Inside the little finger's soft tip on a robot hand sits a rigid core that hinges on the finger. Datum: the hinge axis; x along it, y to the finger's back, z to its end; mm.
- Hinge: a 3 mm pin through two bushes, 4.5 outside and 1.1 long, with flanges 5.6 × 0.4. The finger's ears are 9.6 apart and of 3.9 radius; their palm edge runs back to y −8, z −11.
- It folds 93° toward the palm and stops there on the ears.
- A coupling rod 5.2 wide pulls or pushes with up to 255 N on a 2 mm pin at y 3.0, z −4.4.
- A spring, 5.5 outside and 5.2 long, sits round the hinge pin; its 0.5 wire leg points up at x 2.3, y 2.5, to z 7.
- The soft tip, about 12.5 wide, reaches z 31 and must not pull off.
- 1,000 a year.

Two cheeks have to carry the hinge and leave room for spring and rod between them. The hub is 9.2 mm wide; with each flange 0.1 mm proud it runs with 0.2 mm of play between the ears. A 5.4 mm slot takes the 5.2 mm rod and leaves cheeks of 1.9 mm. The rod's pin then bears with 255 N / (2 × 1.9 × 2) = 34 MPa, which 6061-T6 carries easily, and a lobe of 2.1 mm radius leaves 1.1 mm of metal round its hole.

Beside the hub, flats clear the ears, and their shoulders are cut to meet the ears' palm edge at 93°.

Above z 10 the core narrows to a stem 6.6 mm wide that ends at z 26.2, so soft material surrounds it. Three 2.5 mm cross holes let that material lock through the stem. At 1,000 a year I mill it from bar; a blind 0.8 mm hole seats the spring's leg.

The model, in CadQuery:

```python
"""Little tip core."""

import math
import cadquery as cq

TIP_RANGE = 93
EAR_R = 3.9
EAR_FOOT = (-8, -11)
HUB_W = 9.2
HUB_R = 6.4
LOBE_R = 2.1
TIP_SLOT = 5.4
SLOT_ROOF = 3.9
TIP_COLLAR = 10
TONGUE_Y = -3.4
TONGUE_FLARE = 2
TIP_ROOT = [(-7, -6.3, 6.3, -6.5, 6.5, 3), (2, -6.3, 6.3, -6.6, 6.4, 3), (TIP_COLLAR, -6.2, 6.2, -6.9, 5.8, 2.7)]
STEM_W = 6.6
SHORT_STEM = (-3.6, 24, 2.2)
ANCHOR_D = 2.5
STEM_ANCHORS = (0.3, 0.6, 0.9)
BUSH_D = 4.5
BUSH_PROUD = 0.1
FLANGE_SEAT = 5.8
FLANGE_T = 0.4
LINK_PIN_D = 2
STRUT_HEAD = (5.3, -56)
COIL_R = 2.5
UPPER_LEG = 7
LEG_X = 2.25
LEG_HOLE = 0.8


def polar(r, angle, about=(0, 0)):
    return about[0] + r * math.cos(math.radians(angle)), about[1] + r * math.sin(math.radians(angle))


def belt(x0, x1, *circles):
    """The outline of a belt laid anticlockwise round circles (y, z, r), extruded along x."""
    normals = []
    for a, b in zip(circles, circles[1:] + circles[:1]):
        normals.append(math.degrees(math.atan2(b[1] - a[1], b[0] - a[0]) - math.acos((a[2] - b[2]) / math.dist(a[:2], b[:2]))))
    outline = cq.Workplane("YZ", origin=(x0, 0, 0))
    for k, (u, v, r) in enumerate(circles):
        wrap = (normals[k] - normals[k - 1]) % 360
        first, middle, last = [polar(r, normals[k - 1] + wrap * t, (u, v)) for t in (0, 0.5, 1)]
        outline = outline.lineTo(*first) if k else outline.moveTo(*first)
        if r:
            outline = outline.threePointArc(middle, last)
    return outline.close().extrude(x1 - x0)


def cross_holes(d, *points):
    """Round tools along x at (y, z) points."""
    return cq.Workplane("YZ").pushPoints(points).circle(d / 2).extrude(12, both=True)


def section(z, x0, x1, y0, y1, n, mid):
    """The outline across Z at z: x0 to x1 wide at mid, y0 to y1 deep. n: 2 an ellipse, 3 full, 6 nearly square."""
    x, half, edges = (x0 + x1) / 2, (x1 - x0) / 2, []
    for way, high in ((1, y1 - mid), (-1, y0 - mid)):
        fine = []
        for k in range(401):
            c, s = math.cos(k * math.pi / 400), math.sin(k * math.pi / 400)
            rise = abs(s) ** (2 / n) if 0 < k < 400 else 0
            fine.append(cq.Vector(x + way * half * math.copysign(abs(c) ** (2 / n), c), mid + high * rise, z))
        run = [0]
        for a, b in zip(fine, fine[1:]):
            run.append(run[-1] + (b - a).Length)
        points = [fine[0]]
        for k in range(1, 12):
            s = run[-1] * k / 12
            i = max(j for j, length in enumerate(run) if length <= s)
            points.append(fine[i] + (fine[i + 1] - fine[i]) * ((s - run[i]) / (run[i + 1] - run[i])))
        points.append(fine[-1])
        pull = math.copysign(run[-1] / 12, high)
        tangents = [cq.Vector(0, pull, 0), cq.Vector(0, -pull, 0)]
        edges.append(cq.Edge.makeSpline(points, tangents, parameters=list(range(13)), scale=False))
    return cq.Wire.assembleEdges(edges)


def even(rows, count=20):
    """Rows at even steps, on curves that pass through the given ones and never overshoot them: a loft through uneven sections bulges."""
    steps = [math.hypot(b[0] - a[0], max(abs(v - u) for u, v in zip(a[1:5], b[1:5]))) for a, b in zip(rows, rows[1:])]
    rates = [[(v - u) / h for u, v in zip(a, b)] for a, b, h in zip(rows, rows[1:], steps)]
    slopes = [rates[0], *([2 * p * q / (p + q) if p * q > 0 else 0 for p, q in zip(a, b)] for a, b in zip(rates, rates[1:])), rates[-1]]
    out = []
    for i in range(count):
        s, k = i * sum(steps) / (count - 1), 0
        while k < len(steps) - 1 and s > steps[k]:
            s, k = s - steps[k], k + 1
        t, h = s / steps[k], steps[k]
        out.append([(1 + 2 * t) * (1 - t) ** 2 * a + t * (1 - t) ** 2 * h * p + t * t * (3 - 2 * t) * b + t * t * (t - 1) * h * q for a, b, p, q in zip(rows[k], rows[k + 1], slopes[k], slopes[k + 1])])
    return out


def body(rows):
    """A smooth solid along Z through rows (z, x0, x1, y0, y1, n)."""
    rows = even([(*r, (r[3] + r[4]) / 2) for r in rows])
    return cq.Workplane(obj=cq.Solid.makeLoft([section(*r) for r in rows]))


def stem(end):
    """The core inside a fingertip. It is primed for silicone, which also locks itself through the cross holes."""
    blank = belt(-STEM_W / 2, STEM_W / 2, (TONGUE_Y, TIP_COLLAR - 1, 0), (2.8, TIP_COLLAR - 1, 0), (2.8, TIP_COLLAR, 0), end, (TONGUE_Y, TIP_COLLAR + 3, 0))
    return blank.cut(cross_holes(ANCHOR_D, *stem_anchors(end)))


def stem_anchors(end):
    return [(end[0] * t, TIP_COLLAR + (end[1] - TIP_COLLAR) * t) for t in STEM_ANCHORS]


def tongue():
    """The rubber runs down between the cheeks, whose corners are rounded."""
    half = TIP_SLOT / 2
    return (
        cq.Workplane("XZ", origin=(0, TONGUE_Y, 0))
        .moveTo(-half, 0)
        .lineTo(half, 0)
        .lineTo(half, TIP_COLLAR - TONGUE_FLARE)
        .tangentArcPoint((TONGUE_FLARE, TONGUE_FLARE))
        .lineTo(8, TIP_COLLAR)
        .lineTo(8, TIP_COLLAR + 1)
        .lineTo(-8, TIP_COLLAR + 1)
        .lineTo(-8, TIP_COLLAR)
        .lineTo(-half - TONGUE_FLARE, TIP_COLLAR)
        .tangentArcPoint((TONGUE_FLARE, -TONGUE_FLARE))
        .close()
        .extrude(8 + TONGUE_Y)
    )


end = SHORT_STEM

core = body(TIP_ROOT).intersect(
    belt(-8, 8, (0, 0, HUB_R), (*polar(*STRUT_HEAD), LOBE_R), (0, 0, HUB_R), (8, 12, 0), (-9, 12, 0))
)

# flats for the proximal segment's ears; their shoulders stop the folded finger
foot = polar(math.hypot(*EAR_FOOT), math.degrees(math.atan2(EAR_FOOT[1], EAR_FOOT[0])) - TIP_RANGE)
for x0, x1 in ((HUB_W / 2, 8), (-8, -HUB_W / 2)):
    core = core.cut(belt(x0, x1, (0, 0, EAR_R + 0.4), (8, -8, 0), (8, 0.5, 0)))
    core = core.cut(belt(x0, x1, (0, 0, EAR_R), (*foot, 0), (-9, -8, 0), (8, -8, 0)))

core = core.union(stem(end))

# slot for spring and strut; round corners
slot = (
    cq.Workplane("XY")
    .box(TIP_SLOT, 16, SLOT_ROOF + 10)
    .edges("|Y")
    .fillet(1.4)
    .translate((0, 0, (SLOT_ROOF - 10) / 2))
)
core = core.cut(slot).cut(tongue())

# a bore through both cheeks, spot-faced for the flanges of the bushes
core = core.cut(cross_holes(BUSH_D, (0, 0)))
seat_x = HUB_W / 2 + BUSH_PROUD - FLANGE_T
for s in (-1, 1):
    core = core.cut(cq.Workplane("YZ", origin=(s * seat_x, 0, 0)).circle(FLANGE_SEAT / 2).extrude(s * (12 - seat_x)))

core = core.cut(cross_holes(LINK_PIN_D, polar(*STRUT_HEAD)))

# seat of the spring's leg
core = core.cut(cq.Workplane("XY", origin=(LEG_X, COIL_R, 0)).circle(LEG_HOLE / 2).extrude(UPPER_LEG + 0.5))

result = core
```
